After a lamp change, a technician must move the condenser lens 0.7 mm either way, sideways and in height, while the lamp burns. This ring holds the lens's cell and makes that possible.

Datum: the beam's axis at the outer face of the lamp house's wall, 2 mm sheet. The cell, 42 mm across and 14 long, lies flat against the wall. A fixed light tube, 25 mm across, points at it and ends 15 mm from the wall; no light may escape between the two. The wall has two holes for M3 screws, 27 mm from the axis at 135 and 315 degrees, with 0 sideways and 90 up. Optically, the arc is 53 mm before the lens, and its image falls on a slit 120 mm beyond. Surroundings reach 60 °C. We build 300 a year.

The cell floats in a 45 mm bore, 1.5 mm free all round; moving 0.7 mm on both axes at once uses 1.0 of that. The bore is 14.15 mm deep, so the cell slides between wall and shoulder with 0.15 mm to spare.

Two M3 screws, at 0 and 90 degrees, push the cell sideways and in height. A spring plunger at 225 degrees presses it against both, so each screw works in both directions and neither needs a lock on the far side. Adjustment is sensitive: the image moves 1 + 120/53 = 3.3 times as far as the lens.

Beyond the shoulder the bore narrows to 26 mm and surrounds the tube for 5 mm, which closes the light path without touching it.

I turn the ring from 6061-T6, 62 mm across and 20 long, and black anodise it. The 8.5 mm wall gives the adjusters thread and has room for the two mounting holes, which lie between them.

CAD program (CadQuery, mm):

```python
"""Centring ring. The condenser's cell floats in it between two screws and a plunger; 0.3 at the lens moves the arc's image 1 on the slit."""

import math
import cadquery as cq

PITCH = {2: 0.4, 3: 0.5, 4: 0.7, 5: 0.8, 6: 1, 14: 1, 22: 1, 27: 0.75}


def polar(r, angle, x=0):
    return x + r * math.cos(math.radians(angle)), r * math.sin(math.radians(angle))


CENTRING_D, CENTRING_L, CENTRING_PLAY = 62, 20, 1.5
CENTRING = [(0, 3), (90, 3), (225, 6)]  # angle and thread of the side screw, height screw, spring plunger
CENTRING_SCREWS = [polar(27, a) for a in (135, 315)]
CELL_D = 42
CELL_L = 14
TUBE_D = 25


def turned(outline):
    """A closed outline of radius and z, revolved about z."""
    return cq.Workplane("XZ").polyline(outline).close().revolve(360, (0, 0), (0, 1))


def blind_tap(d, depth):
    """A blind tapped hole, its mouth at the origin, going up along z."""
    r, floor = (d - PITCH[d]) / 2, depth + 2 * PITCH[d]
    return turned([
        (0, 0), (d / 2, 0), (d / 2, depth),
        (r, depth), (r, floor), (0, floor + 0.6 * r),  # down to the drill's point
    ])


CENTRING_BORE = [(CELL_D / 2 + CENTRING_PLAY, 0), (CELL_D / 2 + CENTRING_PLAY, CELL_L + 0.15), (TUBE_D / 2 + 0.5, CELL_L + 0.15), (TUBE_D / 2 + 0.5, CENTRING_L)]

ring = turned([*CENTRING_BORE, (CENTRING_D / 2, CENTRING_L), (CENTRING_D / 2, 0)])

for angle, d in CENTRING:
    hole = (
        cq.Workplane("YZ", origin=(CENTRING_D / 2 + 0.5, 0, 8))
        .circle(d / 2)
        .extrude(-(9 + 0.5))
        .rotate((0, 0, 0), (0, 0, 1), angle)
    )
    ring = ring.cut(hole)

for x, y in CENTRING_SCREWS:
    ring = ring.cut(blind_tap(3, 7).translate((x, y, 0)))

result = ring
```
